Three topping bins stand side by side at 48 mm pitch behind a removable panel of a vending machine, and each plugs at its rear onto a drive tang 6 mm long. Design the piece on the panel's back that keeps them plugged in whenever the panel is on: the bins' front faces, each about 42 mm wide, lean slightly and lie 8.5 to 8.9 mm behind the panel, and the free band on the panel is 65 mm high, between the edge of its opening and a window. Staff take the panel off daily, the bins vary by a few tenths, crumbs and sugar get about, and we need 300 a year.

The bins must not creep 6 mm forward, yet the panel has to go on by hand and the three faces won't lie quite in line. A rigid bar would touch only the foremost bin. I use a soft foam block, which lets each bin find its own depth. The foam must be closed-cell, so that crumbs and sugar wipe off; open cells would soak the sugar up.

It is 12 mm thick in a gap of 8.5 to 8.9 mm, so it is squeezed by a little over 3 mm, about a quarter of its thickness. That takes up the lean and the scatter between bins and still leaves the foam springy. A length of 130 mm reaches across all three bins, missing only a few millimetres at the outer edges. At 25 mm high it sits well inside the 65 mm band and stays out of the window.

The shape is a plain rectangle, so it is cut to length from strip with no die or mould.

The part in FreeCAD (millimetres):

```python
"""Bin pad, drawn where it sits in the machine: x to the right, y inward from the front, z up from the floor.

The panel's back lies at y = WALL_FACE.
"""

import FreeCAD as App
import Part
from FreeCAD import Vector


def about(middle, width):
    return middle - width / 2, middle + width / 2


def block(x, y, z):
    """A box between limits."""
    return Part.makeBox(x[1] - x[0], y[1] - y[0], z[1] - z[0], Vector(x[0], y[0], z[0]))


PANEL = 1.2
WALL_Y = 400  # the back of the wall whose opening the panel covers
WALL_FACE = WALL_Y - PANEL
TOPPING_OPENING = ((-418, -63), (1145, 1425))
BIN_X = (-186, -138, -90)

# on the back of the topping panel, it presses the bins onto their dogs
cushion = block(about(BIN_X[1], 130), (WALL_FACE, WALL_FACE + 12), (TOPPING_OPENING[1][0] + 15, TOPPING_OPENING[1][0] + 40))

result = cushion
Part.show(result)
```
